- The turning outlet of a suction pool cleaner: it takes the hose and lets it twist freely.
- Datum: face of the inner thrust washer, x outward along the outlet.
- Second thrust washer: its face at x = 4.2. Both washers are 40 mm inside and 46.3 mm outside, in a 46.8 mm bore.
- Bearing neck: x = 5.7 to 30.2, bore 39.8 mm narrowing to 39.3 mm, its inner mouth opened to 40.8 mm.
- Hose: standard 38 mm (1½ inch) push-on cuff, 45 mm deep, beyond the neck.
- Waterway behind it: 33.6 mm bore, 3 m³/h with sand and grit.
- Pull: 50 N when the cleaner is hauled out by its hose.
- Chlorine and sun. 30,000 a year.

A part that turns in gritty water and has a cuff pushed on and off wants a tough, slippery plastic that stands chlorine. PP does that, and the shape moulds between two plates. It must be a UV-stabilised grade, as plain PP turns brittle in the sun.

A 45.6 mm collar, 3.6 mm thick, runs between the washers with 0.6 mm of end play. Its outer face is 45.4 mm across, with draft. Under 50 N the ring of that face outside 40.8 mm diameter, 311 mm², carries 0.16 MPa.

From the collar one taper of about 1 degree runs to the tip. It clears the neck by at least 0.2 mm all round, and beyond the neck it falls from 38.6 to 37.2 mm, so a 38 mm cuff jams on by hand. The mould parts at the collar, which leaves no flash line on the taper for the cuff to leak along.

The wall is about 2.5 mm, and the bore never drops below 32 mm. The tip is rounded to start the cuff.

CAD program (FreeCAD, mm):

```python
"""Hose connector."""

import FreeCAD as App
import Part
from FreeCAD import Vector

WATERWAY_R = 16.8
COLLAR_T = 3.6
COLLAR_R = 22.8
HOSE_L, HOSE_ROOT_R, HOSE_TIP_R = 73.5, 19.7, 18.6  # 1 degree male taper for a 38 mm (1 1/2 inch) pool hose cuff

outline = Part.makePolygon([
    Vector(0, WATERWAY_R + 0.5, 0),
    Vector(0, COLLAR_R, 0),
    Vector(COLLAR_T, COLLAR_R - 0.1, 0),
    Vector(COLLAR_T, HOSE_ROOT_R, 0),
    Vector(HOSE_L, HOSE_TIP_R, 0),
    Vector(HOSE_L, WATERWAY_R - 0.8, 0),
    Vector(0, WATERWAY_R + 0.5, 0),
])
connector = Part.Face(outline).revolve(Vector(0, 0, 0), Vector(1, 0, 0), 360)

tip_edges = [e for e in connector.Edges if e.CenterOfMass.x > HOSE_L - 0.01]
connector = connector.makeFillet(0.8, tip_edges)

result = connector
Part.show(result)
```
